Sixty a year, two per aircraft: the wing rib that carries the flap's servo and its middle hinge.

Datum is the hinge axis, on the wing's chord plane. The wing here has a four-digit section's thickness, 327 mm long and 54.7 thick, its nose 257 ahead; camber lifts its middle line by up to 6.2 mm, about 35 mm behind the nose. The skin is 1 mm. Through the rib go a 33 mm spar tube 120 ahead and 3 up, a 12 mm tube 25 ahead, and a 4 mm hinge rod at the datum. Servo leads need a 12 mm hole 148 ahead and 3 up. The flap's nose has an 11 mm radius around the hinge, and a slot for the rib, 4 mm wide and reaching 7 mm behind the hinge.

The servo's case, 40 × 20, passes through the rib from 48 to 88 ahead. Its M3 screws are 44 and 92 ahead, and can only be driven from the servo's side. It turns with up to 4.5 N·m and pulls its link with 129 N. The wing is closed afterwards, but for an opening on that side through which the servo can be changed.

It is flat, so I laser-cut it from 6061-T6 sheet. The sheet is 3 mm because the servo's screws need threads in it: at 0.5 mm pitch that gives six turns. The peak of 4.5 N·m over 48 mm puts 94 N on each screw, or about 114 N with its share of the link's pull. The servo can then be changed through its opening, with no nuts to hold on the far side.

The outline lies 1.1 mm inside the wing's surface: the skin plus a 0.1 mm glue line. The tube and rod holes have the same 0.1 mm all round. The servo's opening is 40.6 by 20.6 mm.

Behind, the rib ends 14 mm ahead of the hinge, 3 mm clear of the flap's nose. Only a lug 9 mm high goes on to the hinge. Its 4.2 mm hole leaves 2.4 mm of metal around the rod. A slot 71 by 24 mm in the nose takes out weight where the load is small.

The part in build123d (millimetres):

```python
"""Flap rib. x forward, y up; the hinge axis is at x = -140, y = 0.
Places marked "y, z" are in the wing's axes, and are drawn here as x, y."""

import math
from build123d import *

Z = Vector(0, 0, 1)
BOND = 0.1  # glue line
WING_ROOT = 228
WING_TIP = 1370
WING_SKIN = 1
CAMBER = 0.4
LEAD = (144, 30)  # leading edge at root and tip
THICK = (59, 41)  # root, tip
TRAIL = -210
HINGE_Y = -140
RIB_T = 2
FLAP_L = 283
FLAP_R = 11
HINGE_ROD = 4
HORNS = [WING_ROOT + RIB_T + 1 + FLAP_L, WING_TIP - RIB_T - 1 - FLAP_L]  # flap, aileron
SPAR = (-20, 3)  # y, z
REAR_SPAR = (-115, 0)  # y, z
WIRE_WAY = (8, 3)  # y, z
WIRE_HOLE = 12
WINGLET_SPIGOT = 6
INNER_SPAR = (33, 30.2, 158, 804)  # outside, bore, from, to
OUTER_SPAR = (30, 28, 700, WING_TIP + WINGLET_SPIGOT)  # outside, bore, from, to
REAR_TUBE = (12, 10.2, 158, WING_TIP + WINGLET_SPIGOT)  # outside, bore, from, to
RIB_AFT = HINGE_Y + FLAP_R + 3
LINK_L = 78
SERVO = (40, 20, 36)  # standard case: length, width, height
SERVO_NOSE = 10
SERVO_HOLES = (-14, 34)  # 48 apart, from the shaft
ARM_Z = 13.5
SERVO_RIB_T = 3
SERVO_RIBS = [x - ARM_Z - SERVO_RIB_T for x in HORNS]
RIBS = [WING_ROOT, SERVO_RIBS[0], (WING_ROOT + WING_TIP - RIB_T) / 2, SERVO_RIBS[1], WING_TIP - RIB_T]  # inboard faces
RIB_THICK = [SERVO_RIB_T if x in SERVO_RIBS else RIB_T for x in RIBS]
RIB_SCREWS = [(HINGE_Y + LINK_L - at, 0) for at in SERVO_HOLES]
FAR = 2000


def between(pair, ends, at):
    return pair[0] + (pair[1] - pair[0]) * (at - ends[0]) / (ends[1] - ends[0])


def foil(lead, trail, thick, inset=0, camber=0):
    """A section with NACA four-digit thickness and a camber line of its own, in the x-y plane, its nose toward +x;
    inset: the inside of a skin that thick."""
    def point(q):
        t = q * q
        half = 5 * thick * (0.2969 * abs(q) - 0.126 * t - 0.3516 * t ** 2 + 0.2843 * t ** 3 - 0.1015 * t ** 4) + 0.4 * t
        return Vector(lead + (trail - lead) * t, half * (math.copysign(1, q) + camber * (1 - t) ** 3))
    last = 0.93 if inset else 1
    points = [point(q) + Z.cross((point(q + 1e-4) - point(q - 1e-4)).normalized()) * inset for q in (last * k / 14 for k in range(-14, 15))]
    return Wire([Edge.make_spline(points, parameters=list(range(len(points)))), Edge.make_line(points[-1], points[0])])


def wing_foil(x, inset=0):
    return foil(between(LEAD, (WING_ROOT, WING_TIP), x), TRAIL, between(THICK, (WING_ROOT, WING_TIP), x), inset, CAMBER)


k = 1

x, thick, servo = RIBS[k], RIB_THICK[k], RIBS[k] in SERVO_RIBS
shaft, lead = HINGE_Y + LINK_L, between(LEAD, (WING_ROOT, WING_TIP), RIBS[k])
with BuildPart() as plate:
    with BuildSketch():
        add(Face(wing_foil(x + thick, WING_SKIN + BOND)))
        with Locations((RIB_AFT, 0)):
            Rectangle(FAR, FAR, align=(Align.MIN, Align.CENTER), mode=Mode.INTERSECT)
        with Locations((HINGE_Y + 8, 0)):
            SlotCenterToCenter(16, 9)
        for centre, d in ((SPAR, (INNER_SPAR if x < INNER_SPAR[3] else OUTER_SPAR)[0] + 2 * BOND), (REAR_SPAR, REAR_TUBE[0] + 2 * BOND),
                          ((HINGE_Y, 0), HINGE_ROD + 2 * BOND), (WIRE_WAY, WIRE_HOLE)):
            with Locations(centre):
                Circle(d / 2, mode=Mode.SUBTRACT)
        if lead > 80:
            with Locations(((22 + lead - 24) / 2, 3)):
                SlotOverall(lead - 24 - 22, 24, mode=Mode.SUBTRACT)
        with Locations((shaft + SERVO_NOSE - SERVO[0] / 2, 0)):
            RectangleRounded(SERVO[0] + 0.6, SERVO[1] + 0.6, 0.5 if servo else 8, mode=Mode.SUBTRACT)
        if servo:
            with Locations(RIB_SCREWS):
                Circle(1.5, mode=Mode.SUBTRACT)
    extrude(amount=thick)

result = plate.part
```
